- Stop for the delivery flap of a parcel drop box, hidden under the roof.
- Sizes from the centreline, the front face and the roof's top (z = 0).
- Roof underside: z = −0.76, flat.
- When shut, the flap's rear flange stands at y = 75, from z = −27 to −41, across the full width.
- Between them go two push-in rubber buffers: Ø8, 13.5 high, with stems for Ø4 holes in thin sheet.
- The flap rests on them with about 2 N in all. Let go, it can arrive with up to an estimated 1.5 J.
- Hands come near when parcels are put in.
- Damp air, some rain. 3,000 a year.

The flap's flange at y = 75 and a buffer of 13.5 put the stop face at y = 88.5. Its Ø4 holes are at z = −34, the middle of the flange, and 300 apart, so the flap meets both ends evenly.

A flat bracket would flex when the flap slams, so this is a channel: 14 mm flange under the roof, 40 deep web, and a 10 mm lip turned back at the bottom. The lip stiffens the free edge and keeps a raw edge away from hands. At 340 long, the channel runs 20 mm past each buffer and also stiffens the roof.

It is laser cut from 0.76 mm stainless 430 and folded on a press brake. Spot welds through the upper flange leave no screw on the roof; they are made before powder coating.

CAD program (CadQuery, mm):

```python
"""Header. A channel under the roof: the flap shuts against its buffers.

Here y = 0 is the stop face, 88.5 behind the box's front face; z = 0 is the roof's top.
"""

import cadquery as cq

SIDES = (-1, 1)
T = 0.76  # panel sheet and its inside bend radius
RETURN = 10  # turned-in edges
LIP = 14
BUFFER_HOLE = 4
HEADER_H = 41
HEADER_W = 340
HEADER_BUFFERS = [(s * 150, 7 - HEADER_H) for s in SIDES]  # x, z on the header


header = (
    cq.Workplane("YZ")
    .moveTo(LIP, -T)
    .lineTo(2 * T, -T)
    .tangentArcPoint((0, -3 * T), relative=False)
    .lineTo(0, 2 * T - HEADER_H)
    .tangentArcPoint((2 * T, -HEADER_H), relative=False)
    .lineTo(RETURN, -HEADER_H)
    .lineTo(RETURN, T - HEADER_H)
    .lineTo(2 * T, T - HEADER_H)
    .tangentArcPoint((T, 2 * T - HEADER_H), relative=False)
    .lineTo(T, -3 * T)
    .tangentArcPoint((2 * T, -2 * T), relative=False)
    .lineTo(LIP, -2 * T)
    .close()
    .extrude(HEADER_W / 2, both=True)
)

holes = (
    cq.Workplane("XZ")
    .pushPoints(HEADER_BUFFERS)
    .circle(BUFFER_HOLE / 2)
    .extrude(T, both=True)
)

result = header.cut(holes)
```
